- Grips one end of a toothed belt and lets the fitter draw it tight; 800 a year.
- Datum: the seat it slides on, and the outer end of that seat.
- Belt: AT3, 32 wide, 3 mm pitch, teeth down. Teeth are 1.1 high, 1.5 wide at the tip and 2.5 at the root; the back is 0.8 thick and lies 6.5 above the seat.
- The belt pulls inward with up to 600 N.
- In the seat is a groove 10 wide and 9 deep, running inward from the outer end and closed at 19, with a radius of 2.7 in the two upright corners there.
- A cap covers slide and belt: its channel is 33.4 wide, and it is 24 long.
- Tension is set with a hand key from the outer end, before the cap is tightened.

The belt always pulls toward the groove's closed end, so one set screw pushing against that end is enough to tension and hold it.

The body is 24 mm long, as the cap allows, and has 8 tooth gaps: 600 / 8 = 75 N a tooth. Each gap is 1.6 mm wide at the floor and 2.75 mm at the mouth, so the belt's teeth drop in without force. The body is 5.7 mm high, which puts the belt's back at 6.5 mm, and 33.2 mm wide, with 0.1 mm a side in the cap.

Below it a tongue 8.6 mm wide hangs 8.3 mm into the groove. It is 16 mm long, so with the slide flush outside, 3 mm remain before the groove's end. The slide can go in by 2.1 mm of these: there the tongue's square corners meet the groove's rounded ones (16.3 + √(2.7² - 2.0²) = 18.1 mm from the outer end). An M5 thread runs through the whole tongue, 4.3 mm below the seat.

It is milled from 6061-T6, outline first, then teeth, then thread, and hard anodised.

CAD program (CadQuery, mm):

```python
"""Belt slide. Takes the belt's teeth. A set screw in its tongue bears on the closed end of the seat's groove and draws the belt tight."""

from math import radians, tan
import cadquery as cq

NOTCH_Z = 70.5
SLIDE_W = 33.2
SLIDE_TEETH = 8
TONGUE_W, TONGUE_Z, TONGUE_L, TENSION_Z = 8.6, 62.2, 16, 66.2
BELT_Z = 77
BELT_PITCH = 3
BELT_BACK = 0.8
TOOTH_H = 1.1
TOOTH_TIP = 1.5
PULLEY_GAP = TOOTH_TIP + 0.1
SLIDE_GAP, SLIDE_FLANK = (PULLEY_GAP, 2.75), 30  # the AT3 gap as a slot with flared flanks


def mirrored(*points):
    """An outline that is symmetric about its upright axis, from its right half."""
    return [*points, *[(-u, v) for u, v in reversed(points)]]


TENSION_SPOT = [(0, TENSION_Z - NOTCH_Z)]
SLIDE_L, SLIDE_H = SLIDE_TEETH * BELT_PITCH, BELT_Z - BELT_BACK - NOTCH_Z

slide = cq.Workplane("XY").box(SLIDE_W, SLIDE_L, SLIDE_H, centered=(True, False, False))
tongue = cq.Workplane("XY", origin=(0, 0, TONGUE_Z - NOTCH_Z)).box(
    TONGUE_W, TONGUE_L, NOTCH_Z - TONGUE_Z, centered=(True, False, False)
)
slide = slide.union(tongue)

floor, rim = SLIDE_GAP[0] / 2, SLIDE_GAP[1] / 2
gap = (
    cq.Workplane("YZ")
    .polyline(mirrored((floor, -TOOTH_H), (floor, (floor - rim) / tan(radians(SLIDE_FLANK))), (rim, 0)))
    .close()
    .extrude(SLIDE_W / 2, both=True)
)
for i in range(SLIDE_TEETH):
    slide = slide.cut(gap.translate((0, (i + 0.5) * BELT_PITCH, SLIDE_H)))

slide = slide.cut(cq.Workplane("XZ").pushPoints(TENSION_SPOT).circle(5 / 2).extrude(-TONGUE_L))

result = slide
```
